Insulates one live busway conductor from its earthed 2,834 mm housing and forms the slot for plug-in boxes. Origin: conductor's axis and lower edge, in mm.
- Conductor: channel 7.5 wide, 27 high, half-round top, 3.5 gap open below, edges rounded to 0.5; it stands on the sleeve.
- Housing channel: 11.7 wide, roof at z 29.5, with a supporting groove 16.6 wide from z -1.2 to 0.6; underside at z -3.5.
- Box blades enter a mouth 5 wide at z -10 and must miss the copper's edges.
- Front: a peg at x 6 to 10, z -2 to 2, reaching 2.5 out from the housing's end, fixes the sleeve lengthwise. A tooth above z 20.5 stands 22 to 29 out.
- Rear: a stop 22 out.
- From -5 to 60 °C, 137 °C briefly; flame retardant.
- At least 12 of surface path from copper to housing.
- 40,000 a year.

One section over nearly 2.9 m calls for an extrusion. Flame-retardant polycarbonate softens near 145 °C, so it stands 137 °C for a moment. The wall is 1.2 mm, with 0.3 mm of play at the conductor's cheeks and 0.7 mm over its back.

The skirt narrows from 5 mm to about 3.3 mm at the copper, less than the 3.5 mm gap, so a blade is led past the edges of a centred conductor. One that lies 0.3 mm to the side puts an edge 0.3 - 0.1 = 0.2 mm into the blade's way. The edge's 0.5 mm rounding helps to turn the blade into the gap, but the blade touches it, so the part as drawn misses this need. THROAT must go from 3.2 to 2.6, which with its rounded corners leaves about 2.7 mm at the copper, less than the 3.5 - 2 × 0.3 = 2.9 mm that is always clear. The boxes' blades must then pass through 2.7 mm. Three fins, 15.4 mm wide, lengthen the surface path. The top one rests in the housing's groove.

The front end reaches 24.5 mm out at the copper's lower edge and is mitred 12 degrees, so that it leans back under the tooth. The rear end stands 16 mm out, 6 mm short of its stop. Polycarbonate outgrows aluminium by about 4.8 mm over 40 K. At -5 °C it draws back 3 mm, and the peg has 0.3 mm of play, which leaves 16 - 3.3 + 1.2 = 13.9 mm of path.

A 4.5 mm drill nicks the fins for the peg. It passes 0.1 mm outside the wall, so the insulation stays whole.

The model, in FreeCAD:

```python
"""Live sleeve. Its length runs along Y, with y = 0 at its own middle and the front at -Y."""

import FreeCAD as App
import Part
from FreeCAD import Vector

LENGTH = 3000
BLADE_OUT, FLANGE = 78, 5  # conductor's tip to the flange of the plastic block on the housing's end; that flange's thickness
HOUSING_L = LENGTH - 2 * (BLADE_OUT + FLANGE)
END = HOUSING_L / 2
STRIP = 2
GAP = 3.5
BAR_W = GAP + 2 * STRIP
BAR_H = 27
CHEEK_H = BAR_H - BAR_W / 2
SLEEVE_WALL, SLEEVE_PLAY, SLEEVE_R = 1.2, 0.3, 0.4
HEADROOM = 0.4  # more play over a conductor's back than beside its cheeks
MOUTH, SKIRT, FIN_W, FINS = 5, 10, 15.4, 3
THROAT = 3.2
FIN_PITCH = (SKIRT - SLEEVE_WALL) / (FINS - 1)
SLEEVE_GROWTH = 6
NOSE_L = 24
NOSE_END = FLANGE + NOSE_L
TOOTH_L = 7
SLEEVE_FRONT = END + 24.5
SLEEVE_MITRE = 12  # its front end leans back under the tooth
SLEEVE_L = SLEEVE_FRONT + END + NOSE_END - TOOTH_L - SLEEVE_GROWTH
SLEEVE_Y = SLEEVE_L / 2 - SLEEVE_FRONT
PEG_L = 2.5
NICK_D = 4.5
NICK_X = 7.6
NICK_Y = -END - PEG_L / 2 - SLEEVE_Y


def arch(grow, lift=0):
    """The conductor's outline, with its cheeks and back moved out by grow, and its back up by lift."""
    r = BAR_W / 2 + grow
    h = CHEEK_H + lift
    cheeks = Part.makePolygon([Vector(-r, 0, h), Vector(-r, 0, 0), Vector(r, 0, 0), Vector(r, 0, h)])
    back = Part.Arc(Vector(r, 0, h), Vector(0, 0, h + r), Vector(-r, 0, h)).toShape()
    return Part.Face(Part.Wire(cheeks.Edges + [back]))


def skirt(wall):
    """The skirt's outline, with its sides moved out by wall."""
    mouth, throat = MOUTH / 2 + wall, THROAT / 2 + wall
    return Part.Face(Part.makePolygon([
        Vector(-mouth, 0, -SKIRT),
        Vector(mouth, 0, -SKIRT),
        Vector(throat, 0, 0),
        Vector(-throat, 0, 0),
        Vector(-mouth, 0, -SKIRT),
    ]))


def sleeve(length):
    along = Vector(0, length, 0)
    body = arch(SLEEVE_PLAY + SLEEVE_WALL, HEADROOM).extrude(along)
    body = body.cut(arch(SLEEVE_PLAY, HEADROOM).extrude(along))
    fins = [  # the fins lengthen the creepage
        Part.makeBox(FIN_W, length, SLEEVE_WALL, Vector(-FIN_W / 2, 0, -SKIRT + i * FIN_PITCH))
        for i in range(FINS)
    ]
    # the skirt keeps fingers out
    body = body.multiFuse(fins + [skirt(SLEEVE_WALL).extrude(along)])
    body = body.cut(skirt(0).extrude(along)).removeSplitter()
    corners = [e for e in body.Edges if e.Length > length / 2 and e.CenterOfMass.z < 1]
    body = body.makeFillet(SLEEVE_R, corners)
    return body.translated(Vector(0, -length / 2, 0))


part = sleeve(SLEEVE_L + SKIRT).translated(Vector(0, -SKIRT / 2, 0))

mitre = Part.makeBox(2 * FIN_W, 4 * SKIRT, 4 * BAR_H, Vector(-FIN_W, -4 * SKIRT, -2 * BAR_H))
mitre.rotate(Vector(0, 0, 0), Vector(1, 0, 0), -SLEEVE_MITRE)
mitre.translate(Vector(0, -SLEEVE_L / 2, 0))
part = part.cut(mitre)

nick = Part.makeCylinder(NICK_D / 2, 2 * SKIRT, Vector(NICK_X, NICK_Y, -1.5 * SKIRT))
part = part.cut(nick)

result = part
Part.show(result)
```
